Users of a reagent dispenser clean its valves and adjust its calibration themselves. One hand tool, packed with each of 10,000 dispensers a year, should serve three hexagons, all 10 mm across flats.

- Inlet valve: 6 mm high, followed by a 6.6 mm nipple 9 mm long. The 3 mm return tube, plugged in 9 mm from the valve's axis and leaning toward it, is pulled out first.
- Outlet valve: 6 mm high, followed by an 8.2 mm spigot 9 mm long, with an O-ring that stands out to 9 mm. The valve lies in an opening 22 mm wide at the narrowest; the hexagon's far end is 31.7 mm behind the opening's outer edge.
- Lock nut: 5.2 mm high, reached through a 17 mm hole. A 6 mm rod stands 8 mm above the nut's foot and has a screwdriver slot. The rod must be held with a screwdriver while the nut is turned.
- The valves are of soft plastic; hand torque only.

Two of the hexagons have something standing beyond them, and the third needs a screwdriver at the same time. A hollow socket key suits all three. Its bore is 10.1 mm at the narrowest, just behind the hexagon, which passes a screwdriver, the 8.2 mm spigot and the spigot's 9 mm O-ring. A bore of 8.7 mm would pass the spigot, but its edge would scrape the ring and could cut it. The ring also meets that edge before the hexagon engages and centres the key, which can then lie 0.6 mm off centre with a flat on the ring. So the bore comes within 0.04 mm of the flats and leaves no ledge there to catch the ring; a shoulder remains behind the hexagon's corners. With two flats on the ring the key lies 0.7 mm off centre, and the shoulder in the corner between them still laps the ring by 0.13 mm; so the key must be held central, and not forced, until the hexagon engages.

The hexagon is 10.2 mm across flats and 6 mm deep, so it covers the full height of the valves' flats. The shank is 15 mm at that end. This enters the 17 mm hole and leaves about 1.6 mm of wall at the corners. To keep so thin a socket from spreading, the key is of glass-filled PP.

Two wings, 40 mm across and 12 mm high, give the fingers their grip without blocking the bore. The key is 45 mm long, so 33 mm stands ahead of the wings, enough for the 31.7 mm to the outlet valve. It is injection moulded, with bore and outside tapered for release.

The part in build123d (millimetres):

```python
"""Service key. Fits both valves and the lock nut, and passes a screwdriver to the rod's slot."""

from build123d import *

DRAFT, SLOPE = 0.57, 0.01  # of deep walls, in degrees and as 1 in 100
PLAY = 0.2
UP = (Align.CENTER, Align.CENTER, Align.MIN)
HEX_AF, HEX_H = 10, 6
SPANNER_D, SPANNER_BORE, SPANNER_L, WING_SPAN, WING_T, WING_H = 15, 10, 45, 40, 3, 12  # the bore passes the outlet valve's 9 mm O-ring, and is nearly flush with the flats

r, bore, lean = SPANNER_D / 2, SPANNER_BORE / 2, SPANNER_L * SLOPE
with BuildPart() as key:
    with BuildSketch():
        SlotOverall(WING_SPAN, WING_T, rotation=90)
    extrude(amount=WING_H, taper=1)
    Cone(r + lean, r, SPANNER_L, align=UP)
    Cone(bore + lean, bore, SPANNER_L, align=UP, mode=Mode.SUBTRACT)
    with BuildSketch(Plane.XY.offset(SPANNER_L - HEX_H)):
        RegularPolygon((HEX_AF + PLAY) / 2, 6, major_radius=False)
    extrude(amount=HEX_H, taper=-DRAFT, mode=Mode.SUBTRACT)

result = key.part
```
